This bracket hangs under a drone's frame plate and holds the battery's socket and a downward sensor. Datum: plate's underside, above the battery's front face; x left, y aft, z up, mm.

- M3 screws come down through the plate at (±6.5, -3.5) and (±9.5, 11.5).
- Battery head: 42 x 19, 15 long, corners R5, centre z = -24. Its plug stands 7 mm out ahead. It arrives from aft, imprecisely, and may press sideways with 8 N; the contacts must not feel it.
- XT60 panel socket: body 16 x 8.2, centre z = -20, flange at y = -6.5, on M2 shoulder screws at x = ±12.5. It floats 0.35 each way.
- Sensor: M2 screws from above at (±10, 20.5), seat z = -40.5, under the battery, whose belly is at z = -36.2. Its lenses reach z = -45.1.
- Hull floor: z = -45.4, with an opening 14 across under the lenses and a glass below it at -46.2. A landing may push it up; the lenses must not be hit.
- Capacitor, 10 across, lies along y from 6.5, centre z = -7.6.
- 200 a year.

The contacts stay unloaded only if something else locates the pack first. A pocket 12 mm deep does that. It leaves 0.25 mm round the head, less than the socket's 0.35 mm of float. Its mouth opens by 1 mm over the last 3 mm, to gather a pack that arrives off centre.

The pocket's wall is 1.8 mm and thins to 0.8 mm at the mouth. At its front stands a 6.5 mm bulkhead with an opening of 17.2 x 9.4 mm, so the socket's body has 0.6 mm all round and floats freely.

Four bosses with brass inserts meet the frame plate, and a web joins them in pairs to the pocket. The roof is cut open under the capacitor, which would otherwise touch it.

Two legs reach back under the battery to the sensor. They end at z = -44.7, so a rising floor meets them after 0.7 mm, before the glass has closed its 1.1 mm to the lenses.

Pocket, webs and legs form one piece in powder-printed PA12.

CAD program (build123d, mm):

```python
"""Socket bracket. Hangs under the main plate's tongue with the battery's socket and the flow sensor; its pocket gathers the pack's head and takes its shaking.
The datum, on the plate's underside above the battery's front face, lies at y = -79.5, z = -6 here."""

import math
from build123d import *

SIDES = (-1, 1)
INSERT_HOLE = 4
SMALL_INSERT_HOLE = 3
INSERT_DEPTH = 6
SMALL_INSERT_DEPTH = 4.2
BOSS_D = 8
SMALL_BOSS_D = 6.4
LEAD_IN = 0.4
ARM_T = 4
PLATE_T = 2
MAIN_UNDER = -ARM_T - PLATE_T
CAMERA_FOOT_SCREWS = [(s * 6.5, -83) for s in SIDES]
SOCKET_FOOT_SCREWS = [(s * 9.5, -68) for s in SIDES]
GAP = 0.3
PACK_Y = (-64.5, 79.5)
HEAD_SIZE, HEAD_L, HEAD_Z, HEAD_R = (42, 19), 15, -30, 5
PACK_FRONT = PACK_Y[0] - HEAD_L
POCKET_L, POCKET_WALL, POCKET_PLAY, FUNNEL = 12, 1.8, 0.25, (3, 1)  # gathers the head before the plug meets its socket
BULKHEAD_Y, XT60_Z = (PACK_FRONT - 6.5, PACK_FRONT), -26
XT60 = (16, 8.2)
XT60_PITCH = 25
SOCKET_SCREWS = [(s * XT60_PITCH / 2, XT60_Z) for s in SIDES]
CAPACITOR = (10, 25)
CAPACITOR_Y = -48
FLOW_Y = -59
FLOW_PITCH = 20
FLOW_Z = -46.5
FLOW_SCREWS = [(s * FLOW_PITCH / 2, FLOW_Y) for s in SIDES]


def both(half):
    """The corners of a symmetric outline from those of its left half."""
    return [*half, *((-c[0], *c[1:]) for c in reversed(half) if c[0])]


def outline(corners, inset=0.0):
    """A sketch through corners (x, y) or (x, y, radius), its sides moved in by inset."""
    points = [Vector(c[:2]) for c in corners]
    turn = math.copysign(1, sum(a.cross(b).Z for a, b in zip(points, points[1:] + points[:1])))
    bends = []
    for k, (p, c) in enumerate(zip(points, corners)):
        a, b = (p - points[k - 1]).normalized(), (points[(k + 1) % len(points)] - p).normalized()
        p += Vector(0, 0, turn).cross(a + b) * (inset / (1 + a.dot(b)))
        r = max(c[2] - inset * math.copysign(1, turn * a.cross(b).Z), 0.4) if c[2:] and c[2] else 0
        run = r * a.cross(b).length / (1 + a.dot(b))
        bends.append((p - a * run, p + b * run, a, r))
    with BuildSketch() as sketch:
        with BuildLine():
            for k, (start, end, heading, r) in enumerate(bends):
                Line(bends[k - 1][1], start)
                if r:
                    TangentArc(start, end, tangent=heading)
        make_face()
    face = sketch.face()
    return face if face.normal_at().Z > 0 else -face


def across(y):
    """The plane across the craft at y, with x and z as its axes."""
    return Plane.XZ.offset(-y)


def block(x0, x1, y0, y1, z0, z1):
    return Solid.make_box(x1 - x0, y1 - y0, z1 - z0, Plane((x0, y0, z0)))


def paired(solid):
    return [solid, solid.mirror(Plane.YZ)]


def prism(corners, plane, depth, inset=0.0):
    return Solid.extrude(plane * outline(corners, inset), plane.z_dir * depth)


MAX_Z = (Align.CENTER, Align.CENTER, Align.MAX)


def on_level(points, z, flip=False):
    """Places at one height, looking up or down."""
    return [Pos(x, y, z) * Rot(180 * flip, 0, 0) for x, y in points]


def on_station(points, y, way):
    """Places across the craft, looking aft (1) or forward (-1)."""
    return [Pos(x, y, z) * Rot(-90 * way, 0, 0) for x, z in points]


def led_in(d, depth):
    """A hole with a lead-in."""
    return CounterSinkHole(d / 2, d / 2 + LEAD_IN, depth, 90)


def head_section(y, grow=0.0):
    with BuildSketch(across(y)) as section:
        with Locations((0, HEAD_Z)):
            RectangleRounded(*(size + 2 * grow for size in HEAD_SIZE), HEAD_R + grow)
    return section.sketch.face()


mouth, grow, r = PACK_FRONT + POCKET_L, POCKET_PLAY + POCKET_WALL, BOSS_D / 2
roof, under = (HEAD_Z + s * (HEAD_SIZE[1] / 2 + grow) for s in (1, -1))
(x0, y0), (x1, y1), sole = CAMERA_FOOT_SCREWS[1], SOCKET_FOOT_SCREWS[1], FLOW_Z - SMALL_INSERT_DEPTH
with BuildPart() as bracket:
    extrude(head_section(mouth, grow), POCKET_L + POCKET_WALL)
    add(prism(both([(XT60_PITCH / 2 + 4, roof, 2), (XT60_PITCH / 2 + 4, XT60_Z - 7, 2)]), across(BULKHEAD_Y[1]), BULKHEAD_Y[1] - BULKHEAD_Y[0]))
    add(paired(prism([(x0 - 1.2, y0 - 1), (x0 + 1.2, y0 - 1), (x1 + 1.2, y1), (x1 - 1.2, y1)], Plane.XY.offset(roof - 1), MAIN_UNDER - roof + 1)))
    with Locations(*on_level([*CAMERA_FOOT_SCREWS, *SOCKET_FOOT_SCREWS], MAIN_UNDER)):
        Cylinder(r, INSERT_DEPTH + 1, align=MAX_Z)
        led_in(INSERT_HOLE, INSERT_DEPTH)
    # Two legs reach under the pack
    x, heel = FLOW_PITCH / 2, mouth - 4
    leg = [(heel, under + 1), (mouth - 0.5, under + 1), (mouth - 0.5, FLOW_Z), (FLOW_Y, FLOW_Z), (FLOW_Y, sole), (heel + 3, sole), (heel, FLOW_Z)]
    add(paired(prism(leg, Plane.YZ.offset(x - 2), 4)))
    with Locations(*on_level(FLOW_SCREWS, FLOW_Z)):
        Cylinder(SMALL_BOSS_D / 2, SMALL_INSERT_DEPTH, align=MAX_Z)
        led_in(SMALL_INSERT_HOLE, SMALL_INSERT_DEPTH)
    loft([head_section(PACK_FRONT, POCKET_PLAY), head_section(mouth - FUNNEL[0], POCKET_PLAY), head_section(mouth, POCKET_PLAY + FUNNEL[1])], ruled=True, mode=Mode.SUBTRACT)
    add(block(-CAPACITOR[0] / 2, CAPACITOR[0] / 2, CAPACITOR_Y - CAPACITOR[1] - 1, mouth, HEAD_Z, roof), mode=Mode.SUBTRACT)
    with BuildSketch(across(BULKHEAD_Y[1])):
        with Locations((0, XT60_Z)):
            Rectangle(XT60[0] + 4 * GAP, XT60[1] + 4 * GAP)
    extrude(amount=BULKHEAD_Y[1] - BULKHEAD_Y[0], mode=Mode.SUBTRACT)
    with Locations(*on_station(SOCKET_SCREWS, BULKHEAD_Y[0], -1)):
        led_in(SMALL_INSERT_HOLE, SMALL_INSERT_DEPTH)

result = bracket.part
```
